Each propeller of a small drone is clamped to its drive by one screw, and this piece passes the screw's force to the propeller while covering the hub. Heights are from the hub's top face, which is 8 mm across: a round well of 5.8 mm goes down 3.8 mm to a floor 1.2 mm thick, under which the drive's stub begins. The screw is 1.7 x 8 mm with a head 3.2 mm wide and 1.4 high, and should bite at least 5 mm into the stub. It all spins at 5,800 rpm and lifts 0.64 N; users change propellers with a small screwdriver, and nothing may stand more than 8 mm above the hub. We need 400,000 a year.

The clamp force should land on the hub's floor and not on its thin rim. So the cap has a spigot, 5.6 mm across, that reaches the bottom of the well, while its rim stays 0.2 mm clear of the hub's top.

The screw head sits in a counterbore with 1.2 mm of cap under it. With the 1.2 mm floor of the hub, that leaves 8 - 2.4 = 5.6 mm of thread in the stub. The counterbore is 3.5 mm wide at its seat, so the spigot's wall there is about 1 mm, and a screwdriver reaches the head straight from above.

Outside, a dome 8 mm across follows the hub and ends 3.5 mm above it, with the head sunk well below its top. Everything is round about the axis, so the cap stays in balance at speed. It is a simple ABS moulding that draws straight apart.

The part in FreeCAD (millimetres):

```python
"""Hub cap. The propeller's screw clamps its spigot on the floor of the hub.

z is up from the ground on which the drone stands; the hub's top face lies at z = 56.5.
"""

import math
import FreeCAD as App
import Part
from FreeCAD import Vector

RIB_DRAFT = 0.6  # degrees, on the counterbore
PROP_SCREW = (1.7, 8, 3.2, 1.41)
DRIVE_TOP_Z = 51.5
PROP_CLEAR_D = 1.9
HUB_TOP_Z = 56.5
PROP_HUB_D = 8.2
CAP_SEAT_D = 5.8
CAP_TOP_Z = 60
HUB_FLOOR, CAP_GAP = 1.2, 0.2
WELL_Z = DRIVE_TOP_Z + HUB_FLOOR
PROP_SEAT_Z = WELL_Z + HUB_FLOOR


def tan(angle):
    return math.tan(math.radians(angle))


def post(at, d, free_z, root_z, angle=RIB_DRAFT):
    """A round post or core pin, d across at its free end."""
    high = abs(root_z - free_z)
    return Part.makeCone(d / 2, d / 2 + high * tan(angle), high, Vector(*at, free_z), Vector(0, 0, root_z - free_z))


def pin(at, d, z0, z1):
    return Part.makeCylinder(d / 2, z1 - z0, Vector(*at, z0))


def cap_counterbore():
    return post((0, 0), PROP_SCREW[2] + 0.3, PROP_SEAT_Z, CAP_TOP_Z)


def tangent_arc(start, end, tangent):
    """An arc in the XZ plane from start to end, leaving start along tangent."""
    chord = end - start
    normal = Vector(-tangent.z, 0, tangent.x)
    centre = start + normal * (chord.dot(chord) / (2 * chord.dot(normal)))
    outward = (start + end) * 0.5 - centre
    outward.normalize()
    middle = centre + outward * (start - centre).Length
    return Part.Arc(start, middle, end).toShape()


r, spigot, rim = PROP_HUB_D / 2 - 0.1, CAP_SEAT_D / 2 - 0.1, HUB_TOP_Z + CAP_GAP
points = [
    Vector(x, 0, z)
    for x, z in [
        (r / 2, CAP_TOP_Z),
        (0, CAP_TOP_Z),
        (0, WELL_Z),
        (spigot - 0.3, WELL_Z),
        (spigot, WELL_Z + 0.3),
        (spigot + 0.04, rim),
        (r, rim),
    ]
]
edges = [Part.LineSegment(a, b).toShape() for a, b in zip(points, points[1:])]
edges.append(tangent_arc(points[-1], points[0], Vector(-0.05, 0, 1)))
profile = Part.Face(Part.Wire(edges))
cap = profile.revolve(Vector(0, 0, 0), Vector(0, 0, 1), 360)
cap = cap.cut(cap_counterbore()).cut(pin((0, 0), PROP_CLEAR_D, WELL_Z, PROP_SEAT_Z))

result = cap.removeSplitter()
Part.show(result)
```
